A cryostat's meltwater has no drain to go to, so it collects in a bottle that the operator empties by hand. It must hold one litre with its lid on.

The bottle stands loose in a recess 180 mm wide, 182 mm high and 114 mm deep. Water drips from two pipes above the recess, both 38 mm left of its centre, at 58 and 72 mm from its front. The lid has a funnel that catches both, provided the mouth is centred under the first pipe.

The lid stands 54 mm above the bottle. Its rim will follow your outline and adds 2.5 mm all round. Its neck is 42 mm across and reaches 9 mm down into the mouth; a snap ring on it, 45 mm across, catches 3.2 mm below the bottle's top face.

Contents are water near 0 °C with traces of ethanol. The bottle may be dropped. We need 200 a year.

Capacity sets the size. The bottle is 168 mm wide, 92 mm deep and 110 mm high. Water can rise to the lid's neck, 98 mm above the inside floor: 114 cm² × 9.8 cm = 1.1 litres. With the lid it is 173 mm wide and 164 mm high, which fits the recess.

It is rotationally moulded in HDPE, which takes water, ethanol and a fall. The process makes a closed hollow body in a simple mould, which suits 200 a year. Walls are 3 mm, and the outer edges are rounded to 8 mm so that the plastic spreads evenly.

In plan it is two round lobes with a waist of 61 mm, which a hand can span when emptying. The mould parts through both lobe centres, and nothing undercuts it.

The 44 mm mouth sits over the left lobe, 38 mm from the centre. The lid's ring grips 0.5 mm under its edge on each side. At 3.2 mm below the top face it has 0.2 mm of play below a wall of exactly 3 mm. That is too little: a rotationally moulded wall varies by about 20%, here 0.6 mm, and under a 3.6 mm wall the ring is 0.4 mm too high to snap in. The lid's designer is therefore asked to move the ring down by 0.6 mm, to 3.8 mm below the bottle's top face, before either part is made. That leaves 0.2 mm of play under the thickest wall and 1.4 mm under the thinnest. The neck still reaches 9 mm down, so the bottle keeps its shape and its capacity.

The model, in build123d:

```python
"""Bottle, standing on z = 0. The origin is midway between the lobes, 58 mm behind the recess's front; y runs to the back."""

from math import sqrt
from build123d import *

X, Y, Z, O, CUT = Vector(1, 0, 0), Vector(0, 1, 0), Vector(0, 0, 1), (0, 0, 0), Mode.SUBTRACT


def at(point, way=Z):
    """A place whose z points along way; where way lies level, its x points up."""
    return Plane(origin=point, x_dir=X if abs(way.Z) == 1 else Y if way.Z else Z, z_dir=way).location


LOBE_X = 38
LOBE_R = 46
BOTTLE_H = 110
BOTTLE_WALL = 3  # 2.4 to 3.6 as moulded; the lid's ring is to catch at 3.8
MOUTH = 44


def rods(d, length, points=(O,), way=Z, mode=Mode.ADD):
    with Locations(*[at(p, way) for p in points]):
        Cylinder(d / 2, length, align=(Align.CENTER, Align.CENTER, Align.MIN), mode=mode)


def holes(d, depth, points=(O,), way=Z):
    rods(d, depth, points, way, CUT)


def lobes(r, span, mode=Mode.ADD):
    with BuildSketch(Plane.XY.offset(span[0])) as s:
        with Locations((-LOBE_X, 0), (LOBE_X, 0)):
            Circle(r)
        waist = sqrt((LOBE_R + 8)**2 - LOBE_X**2)
        Polygon((-LOBE_X, 0), (0, -waist), (LOBE_X, 0), (0, waist), align=None)
        with Locations((0, -waist), (0, waist)):
            Circle(LOBE_R + 8 - r, mode=CUT)
    extrude(s.sketch, span[1] - span[0], dir=Z, mode=mode)


def bottle_form(inset=0):
    with BuildPart() as p:
        lobes(LOBE_R - inset, (inset, BOTTLE_H - inset))
        fillet(p.edges().filter_by(Plane.XY), 8 - inset)
    return p.part


with BuildPart() as p:
    add(bottle_form())
    add(bottle_form(BOTTLE_WALL), mode=CUT)
    holes(MOUTH, BOTTLE_WALL, [(-LOBE_X, 0, BOTTLE_H)], -Z)

result = p.part
```
